This lid closes one side of a worm gearbox at a robot's wrist and carries one end of the output shaft. Positions (x, z) are from the shaft's axis, and depths from the gearbox's mid-plane.

- The case's open face lies at depth 22, inside x -113 to 48 and z -46 to 70. Its outline has corners at (-113, -19), (-30, -46), (48, -46), (48, 70), (-62, 70), (-62, 30) and (-113, 30); the second is rounded to 30 mm, the third to 8 mm, and the first, fourth and last to 2 mm. The motor's hood stands in the step at (-62, 30), out to depth 24, with its corner rounded to 4.2 mm. Round the shaft the case has an 84 mm bore.
- The case has M4 threads at (39, -37), (41, 26), (-40, -33), (-105, 24), (-40, 63) and (10, 63).
- Two M8 bolts that hold the boom's rod enter through the lid at (-85, 4) and (-55, 4).
- The 30 mm shaft runs in a 42 × 7 mm bearing whose inner side lies at depth 16. A 37 × 4 mm lip seal goes outside it.
- Parts that turn with the shaft sweep past at depth 29.
- The bearing takes 2.4 kN across the shaft.
- Greased inside, hosed outside; the lid is bedded in liquid gasket. 120 a year.

The bearing in the lid must line up with its partner in the case, and screws in clearance holes can't promise that. A round pilot, 6 mm deep and 0.04 mm under the case's 84 mm bore, does it. It also takes the load: 2,400 N / (84 × 6 mm) = 5 MPa, so the screws only hold the lid shut.

The lid is milled from 6061. Its plate is 6 mm thick and follows the case's outline. The plate ends at depth 28, 1 mm clear of what turns outside, so every screw has to be countersunk. The M8 heads need 4.5 mm of the plate.

Plate and pilot together give 12 mm round the shaft. That holds the 7 mm bearing seat, a shoulder behind it and the seal in its 37 mm bore. Seat and pilot share one axis, so they are machined in relation to each other.

The model, in FreeCAD:

```python
"""Wrist lid. It lies on the -y side of the gearbox's mid-plane, so depth 22 is y = -22."""

import math
import FreeCAD as App
import Part
from FreeCAD import Vector

Y = Vector(0, 1, 0)
CLEAR = {3: 3.4, 4: 4.5, 5: 5.5, 6: 6.6, 8: 9}  # ISO 273 medium
LEAD_IN, TIGHT = 0.5, 0.01  # the chamfer on fits; what an M7 bearing seat lies under size
WRIST_Z = -4
WRIST_ROOM, WRIST_LOW, WRIST_TOP, WRIST_FRONT = 84, -46, 70, 48
BOX_HALF, BOX_LID_T, BOX_STEP, BOX_BACK, BOX_SHELF = 28, 6, -62, -113, 30
BOX_OPEN = BOX_LID_T - BOX_HALF
ROD_BOLT_X = (-85, -55)
LID_SCREWS = [(39, -37), (41, 26), (-40, -33), (-105, 24), (-40, 63), (10, 63)]
WHEEL_HALF = 16


def outline(corners, level):
    """A face square to Y through corners (x, z) or (x, z, radius)."""
    points, runs = [Vector(c[0], level, c[1]) for c in corners], []
    for k, (point, corner) in enumerate(zip(points, corners)):
        if len(corner) < 3:
            runs.append([point])
            continue
        back = (points[k - 1] - point).normalize()
        ahead = (points[(k + 1) % len(points)] - point).normalize()
        half, r = back.getAngle(ahead) / 2, corner[2]
        crown = point + (back + ahead).normalize() * (r / math.sin(half) - r)
        runs.append([point + back * (r / math.tan(half)), crown, point + ahead * (r / math.tan(half))])
    edges = []
    for run, following in zip(runs, runs[1:] + runs[:1]):
        if len(run) == 3:
            edges.append(Part.Arc(*run).toShape())
        edges.append(Part.LineSegment(run[-1], following[0]).toShape())
    return Part.Face(Part.Wire(edges))


def boss(way, level, points, d, length):
    return [Part.makeCylinder(d / 2, length, Vector(x, level, z), way) for x, z in points]


def countersink(way, level, points, d, mouth):
    return [Part.makeCone(mouth / 2, d / 2, (mouth - d) / 2, Vector(x, level, z), way) for x, z in points]


def sunk(way, level, points, m, depth):
    """Holes for ISO 10642 screws."""
    return boss(way, level, points, CLEAR[m], depth) + countersink(way, level, points, CLEAR[m], 2.24 * m)


def seat(way, level, point, d, depth):
    """A bore with its lead-in."""
    return boss(way, level, [point], d, depth) + countersink(way, level, [point], d, d + 2 * LEAD_IN)


O = [(0, 0)]  # one hole or boss, on the axis

box_outline = [
    (BOX_BACK, -19, 2),
    (-30, WRIST_LOW, 30),
    (WRIST_FRONT, WRIST_LOW, 8),
    (WRIST_FRONT, WRIST_TOP, 2),
    (BOX_STEP, WRIST_TOP),
    (BOX_STEP, BOX_SHELF, 4),
    (BOX_BACK, BOX_SHELF, 2),
]

lid = outline(box_outline, -BOX_HALF).extrude(Y * BOX_LID_T)
lid = lid.fuse(boss(Y, BOX_OPEN, O, WRIST_ROOM - 0.04, -WHEEL_HALF - BOX_OPEN)[0]).removeSplitter()  # pilot

holes = seat(-Y, -WHEEL_HALF, (0, 0), 42 - TIGHT, 7)
holes += boss(Y, -BOX_HALF, O, 37, 12)
holes += sunk(Y, -BOX_HALF, LID_SCREWS, 4, BOX_LID_T)
holes += sunk(Y, -BOX_HALF, [(x, -WRIST_Z) for x in ROD_BOLT_X], 8, BOX_LID_T)
for hole in holes:
    lid = lid.cut(hole)

result = lid.removeSplitter()
Part.show(result)
```
